The housing of an air-driven swing actuator (6,000 a year) takes M4 host bolts 28 mm apart through its sides, 15 mm behind its front face (datum), or on a 31 mm end square, and a 3 mm dowel at −4.8 in any side but the port face. On its axis lie a 24 x 5 mm bearing, front at +7.2, under a collar with four M2.5 screws on a 28 mm circle and a 35.4 mm table, whose rim starts at +7.5 and bears a scale, read at a mark on the body; a 19 mm stop lever to −11.5; an 8 x 1.2 mm scraper; a 5.5 x 1.5 mm O-ring on a 5.5 mm shaft; and half an 18 mm vane chamber, −17 to −22.5, with a 2.4 mm divider pin 6.7 off-axis, closed by a 20 x 1.5 mm spigot, with a 1 mm O-ring round its root, and three M2.5 screws on a 26 mm circle. One face has two M3 air ports (8.5 apart, −19.5), two M4 stop bolts (14.4 apart, −9.5, 260 N) and key access to two screws (9 apart, −2.8); air reaches 1.05 MPa, and the ports must hold the 339 mm³-a-radian vane near 60 rad/s.

Bolt faces on all sides and a string of bores on one axis suit 6061 extrusion, sawn, turned from both ends, drilled and anodised. The 38 mm section leaves 1.25 mm outside the 4.5 mm corner holes.

From the front come the bearing seat, 4.8 deep so that the bearing stands 0.2 proud for clamping, then a 22 mm room for the lever and the scraper's seat. From the rear come the spigot seat, the chamber and an 8.2 mm O-ring pocket, which squeezes the cord 10%. Only a 0.8 mm web with a 6 mm hole parts scraper and O-ring, which keeps the body short.

Each port is drilled 9.5 deep and ends in a 0.4 mm hole, 1.1 long. Choked air then passes about 20 cm³/s, or 59 rad/s at the vane. The M4 stop threads run about 10 mm before they break into the lever's room, ample for 260 N. The chamber's mouth opens to 18.6 to lead the rubber in.

The model, in CadQuery:

```python
"""Square body."""

import cadquery as cq
from math import cos, radians, sin, tan


class Drilled:
    """A drilled hole: the drill and its full depth, then the thread, its depth, and the chamfer's diameter."""

    def __init__(self, d, depth, thread=0, thread_depth=0, mouth=0):
        self.d = d
        self.depth = depth
        self.thread = thread
        self.thread_depth = thread_depth
        self.mouth = mouth


DRILL_POINT = 140
EDGE = 0.3  # edge break and lead-in
MAIN_BEARING = (15, 24, 5, 17.9)  # 6802, clamped endwise in H7 and on h6
BODY_W, BODY_L, BODY_CORNER = 38, 23, 2
CORNER_BREAK_D = 50  # beyond it the four corners are chamfered at both ends
RELIEF_W, RELIEF_DEPTH = 22, 0.5
RELIEF_SIDES = (0, 180, 270)
PILOT_D, PILOT_H = 36, 3
PAD_D, PAD_H = 36.8, 1
BOSS_D, BOSS_H = 35.4, 7
BEARING_TOP = BOSS_H + 0.2  # proud of the boss, so that the ring collar clamps even an outer ring that is 0.12 under width
BEARING_Z = BEARING_TOP - MAIN_BEARING[2]
JOINT_Z = -BODY_L - PAD_H
MOUNT, MOUNT_PITCH, MOUNT_Z = Drilled(4.5, BODY_W / 2 + 0.3, mouth=4.8), 28, -15  # ISO 273 clearance for M4
CORNER_PITCH = 31
CORNER_FRONT = Drilled(3.3, BODY_L, 4, 8, 4.5)
CORNER_REAR = Drilled(3.3, 8, 4, 5, 4.5)
SIDE_PIN, SIDE_PIN_Z = Drilled(3, 5, mouth=3.4), -4.8  # for a 3 mm dowel, ISO 2338
PORT, PORT_PITCH, PORT_Z = Drilled(2.5, 9.5, 3, 4.5, 3.7), 8.5, -19.5  # air ports, ISO 261 M3 x 0.5
RESTRICTOR_D = 0.4  # from each port into the chamber; it caps the speed onto the stops, and the host's meter-out valves set it lower
BOLT_HOLE = Drilled(3.3, 17, 4, 15.5, 4.4)
BOLT_PITCH = 14.4
BOLT_Z = -9.5
ACCESS_D, CLAMP_PITCH, CLAMP_Z = 4, 9, -2.8  # key holes, in line with the stop lever's two clamping screws; a rubber cap plugs them
LEVER_ROOM_D, LEVER_ROOM_Z = 22, -12
SCRAPER_D = 8
SCRAPER_H = 1.2
NECK_HOLE_D = 6
GLAND_Z = -14  # floor of the front O-ring's pocket
COLLAR_HOLE = Drilled(2.05, 6, 2.5, 4.8, 2.7)
BODY_HOLE = Drilled(2.05, 5.7, 2.5, 4.8)
INDEX_L = 3
CHAMBER_D, CHAMBER_L, CHAMBER_R = 18, 11, 0.8
MOUTH_D, MOUTH_L = 18.6, 1  # each half's lead-in; vane lip and divider seal swell to fill the two at the seam
GLAND_D = 8.2  # the O-ring's pocket
HUB_D, GLAND_LEAD = 8.8, 0.8  # the pocket's lead-in opens to the diameter of the vane's hub, wider than the O-ring
SPIGOT_D = 20
SPIGOT_H = 1.5
CHAMBER_Z = JOINT_Z + SPIGOT_H
JOINT_GAP = 0.1  # the bodies seat on the spigot's end, so that no air passes behind the vane's lip along the seam
JOINT_GROOVE_D, JOINT_GROOVE_H = 22.5, 0.75 - JOINT_GAP
REAR_CIRCLE = 26
SCREW_ANGLES = (90, 210, 330)
DIVIDER_PIN_R = (CHAMBER_D + HUB_D) / 4
DIVIDER_HOLE = Drilled(2.5, 1.8)
TABLE_CIRCLE = 28
ZERO_TICK = (2.5, 0.12)


def polar(r, angle):
    return r * cos(radians(angle)), r * sin(radians(angle))


def ring_of(circle, angles, z):
    return [(*polar(circle / 2, a), z) for a in angles]


def pair(pitch, z):
    """Two points on the port face, either side of the shaft."""
    return [(side * pitch / 2, BODY_W / 2, z) for side in (-1, 1)]


SQUARE, DIAGONAL = (0, 90, 180, 270), (45, 135, 225, 315)
PLAIN_CORNERS = [(s * CORNER_PITCH / 2, s * CORNER_PITCH / 2) for s in (1, -1)]
TAPPED_CORNERS = [(-x, y) for x, y in PLAIN_CORNERS]


def revolved(points):
    """A solid revolved about z, from (radius, z) corners."""
    return cq.Workplane("XZ").polyline(points).close().revolve(360, (0, 0, 0), (0, 1, 0))


def cutter(hole):
    """What a drilled hole takes away, below z = 0."""
    r, top = hole.d / 2, (hole.thread or hole.d) / 2
    points = [(0, 0), (hole.mouth / 2, 0), (top, top - hole.mouth / 2)] if hole.mouth else [(0, 0), (top, 0)]
    if hole.thread:
        points += [(top, -hole.thread_depth), (r, -hole.thread_depth)]
    if hole.depth > hole.thread_depth:
        points += [(r, -hole.depth)]
    return revolved([*points, (0, -hole.depth - r / tan(radians(DRILL_POINT / 2)))])


def cutters(hole, points, normal):
    """Cutters at these points, with z along the face's outward normal."""
    tool = cutter(hole).val()
    return cq.Workplane().newObject([tool.moved(cq.Plane(p, normal=normal).location) for p in points])


def tick(radius, z, length, depth):
    """A vee groove along z, on a rim at +x."""
    return (
        cq.Workplane("XY", origin=(0, 0, z))
        .polyline([(radius - depth, 0), (radius + depth, -2 * depth), (radius + depth, 2 * depth)])
        .close()
        .extrude(length)
    )


BOSS_OUTLINE = [(BOSS_D / 2 - EDGE, BOSS_H), (BOSS_D / 2, BOSS_H - EDGE), (BOSS_D / 2, PILOT_H + EDGE), (PILOT_D / 2, PILOT_H), (PILOT_D / 2, 0)]
PAD_OUTLINE = [(PAD_D / 2 - 0.2, JOINT_Z), (PAD_D / 2, JOINT_Z + 0.2), (PAD_D / 2, -BODY_L)]
FRONT_BREAK = [(CORNER_BREAK_D / 2, 0), (CORNER_BREAK_D / 2 + 1, -1)]
REAR_BREAK = [(r, -BODY_L - z) for r, z in FRONT_BREAK]
FRONT_BORE = [(MAIN_BEARING[1] / 2 + EDGE, BOSS_H), (MAIN_BEARING[1] / 2, BOSS_H - EDGE), (MAIN_BEARING[1] / 2, BEARING_Z),
              (LEVER_ROOM_D / 2, BEARING_Z), (LEVER_ROOM_D / 2, LEVER_ROOM_Z)]
SCRAPER_SEAT = [(SCRAPER_D / 2 + EDGE, LEVER_ROOM_Z), (SCRAPER_D / 2, LEVER_ROOM_Z - EDGE),
                (SCRAPER_D / 2, LEVER_ROOM_Z - SCRAPER_H), (NECK_HOLE_D / 2, LEVER_ROOM_Z - SCRAPER_H)]
CHAMBER_FRONT = CHAMBER_Z + CHAMBER_L / 2
FRONT_CHAMBER = [(JOINT_GROOVE_D / 2, JOINT_Z), (JOINT_GROOVE_D / 2, JOINT_Z + JOINT_GROOVE_H), (SPIGOT_D / 2, JOINT_Z + JOINT_GROOVE_H),
                 (SPIGOT_D / 2, CHAMBER_Z), (MOUTH_D / 2, CHAMBER_Z), (CHAMBER_D / 2, CHAMBER_Z + MOUTH_L), (CHAMBER_D / 2, CHAMBER_FRONT)]
FRONT_GLAND = [(HUB_D / 2, CHAMBER_FRONT), (GLAND_D / 2, CHAMBER_FRONT + GLAND_LEAD), (GLAND_D / 2, GLAND_Z), (NECK_HOLE_D / 2, GLAND_Z)]

AXIS = (0, 0, 0), (0, 0, 1)
front, rear, up = (0, 0, 1), (0, 0, -1), (0, 1, 0)

body = cq.Workplane("XY").rect(BODY_W, BODY_W).extrude(-BODY_L).edges("|Z").chamfer(BODY_CORNER)
relief = (
    cq.Workplane("XY")
    .box(2 * RELIEF_DEPTH, RELIEF_W, BODY_L, centered=(True, True, False))
    .translate((BODY_W / 2, 0, -BODY_L))
)
for side in RELIEF_SIDES:
    body = body.cut(relief.rotate(*AXIS, side))
body = body.intersect(revolved([(0, 0), *FRONT_BREAK, *REAR_BREAK[::-1], (0, -BODY_L)]))
body = body.union(revolved([(0, BOSS_H), *BOSS_OUTLINE, *PAD_OUTLINE[::-1], (0, JOINT_Z)]))

# Bearing seat, lever room and scraper seat from the front; O-ring pocket, chamber and spigot seat from the rear
bore = revolved([(0, BOSS_H), *FRONT_BORE, *SCRAPER_SEAT, *FRONT_GLAND[::-1], *FRONT_CHAMBER[::-1], (0, JOINT_Z)])
bore = (
    bore.edges("%CIRCLE")
    .filter(lambda e: abs(e.radius() - CHAMBER_D / 2) < 1e-4 and abs(e.Center().z - CHAMBER_FRONT) < 1e-4)
    .fillet(CHAMBER_R)
)
body = body.cut(bore)

# Mounting holes
for side in SQUARE:
    body = body.cut(cutters(MOUNT, pair(MOUNT_PITCH, MOUNT_Z), up).rotate(*AXIS, side - 90))
body = body.cut(cutters(Drilled(MOUNT.d, BODY_L + 1, mouth=MOUNT.mouth), [(*p, 0) for p in PLAIN_CORNERS], front))
body = body.cut(cutters(CORNER_FRONT, [(*p, 0) for p in TAPPED_CORNERS], front))
body = body.cut(cutters(CORNER_REAR, [(*p, -BODY_L) for p in TAPPED_CORNERS], rear))
for side in RELIEF_SIDES:
    body = body.cut(cutters(SIDE_PIN, [(BODY_W / 2 - RELIEF_DEPTH, 0, SIDE_PIN_Z)], (1, 0, 0)).rotate(*AXIS, side))

# Port face
body = body.cut(cutters(PORT, pair(PORT_PITCH, PORT_Z), up))
body = body.cut(cutters(Drilled(RESTRICTOR_D, BODY_W / 2), pair(PORT_PITCH, PORT_Z), up))
body = body.cut(cutters(BOLT_HOLE, pair(BOLT_PITCH, BOLT_Z), up))
body = body.cut(cutters(Drilled(ACCESS_D, BODY_W / 2, mouth=ACCESS_D + 2 * EDGE), pair(CLAMP_PITCH, CLAMP_Z), up))

# Threads for the ring collar and the rear body, and the divider's pin hole
body = body.cut(cutters(COLLAR_HOLE, ring_of(TABLE_CIRCLE, DIAGONAL, BOSS_H), front))
body = body.cut(cutters(BODY_HOLE, ring_of(REAR_CIRCLE, SCREW_ANGLES, JOINT_Z), rear))
body = body.cut(cutters(DIVIDER_HOLE, [(0, DIVIDER_PIN_R, CHAMBER_FRONT)], rear))
body = body.cut(tick(BOSS_D / 2, BOSS_H - INDEX_L, INDEX_L, ZERO_TICK[1]).rotate(*AXIS, 90))

result = body
```
